The upper run of a crawler's rubber track sags between sprocket and idler. We need a support on top of the track frame for it to slide on.

The frame's top is flat plate, 6.35 thick. Above it, the track's round steel cores pass with their undersides 22 mm up; they are 25 in diameter and 60 apart. Two rows of rubber guide lugs hang beside them, with 26 mm between the rows, and their tips pass 3 mm above the plate. Cores may arrive a little low from either end, as the crawler drives both ways.

The load is a few kilograms of track, with wet grit as the abrasive, at up to 0.8 m/s. It must be replaceable on site with a hex key, from above, once the track is off. We build 50 a year.

Steel cores sliding in grit call for a hard runner, so this is wear plate of 450 HB, laser-cut on edge from 19 mm stock. That thickness leaves 3.5 mm to the lugs on either side.

It is 21.7 high, just under the cores, and 300 long, of which about 195 is level, so three or four cores share the load. Over the last 45 mm at each end the top falls to 10 mm. A low core then climbs a ramp of about 15 degrees instead of hitting an edge.

Three M6 screws go down through the edge into the frame's plate. Their counterbores are 12 deep, which puts the heads 6 mm below the running face. Wear must stop earlier, at 2.7 mm, when the lugs reach the frame. The counterbores are 11 wide and leave 4 mm of wall.

CAD program (CadQuery, mm):

```python
"""Track skid."""

import cadquery as cq

T19 = 19.05
CLEAR = {5: 5.5, 6: 6.6, 8: 9, 10: 11, 12: 13, 16: 17, 20: 21}
SKID_L = 300
SKID_H = 21.7
SKID_SINK = 12
SKID_SCREWS = (-80, 0, 80)

x = SKID_L / 2
skid = (
    cq.Workplane("XZ")
    .polyline([(-x, 0), (x, 0), (x, 10), (x - 45, SKID_H), (45 - x, SKID_H), (-x, 10)])
    .close()
    .extrude(T19 / 2, both=True)
    .faces(">Z")
    .edges("|Y")
    .fillet(60)
    .faces(">Z")
    .workplane(origin=(0, 0, SKID_H))
    .pushPoints([(x, 0) for x in SKID_SCREWS])
    .cboreHole(CLEAR[6], CLEAR[10], SKID_SINK)
)

result = skid
```
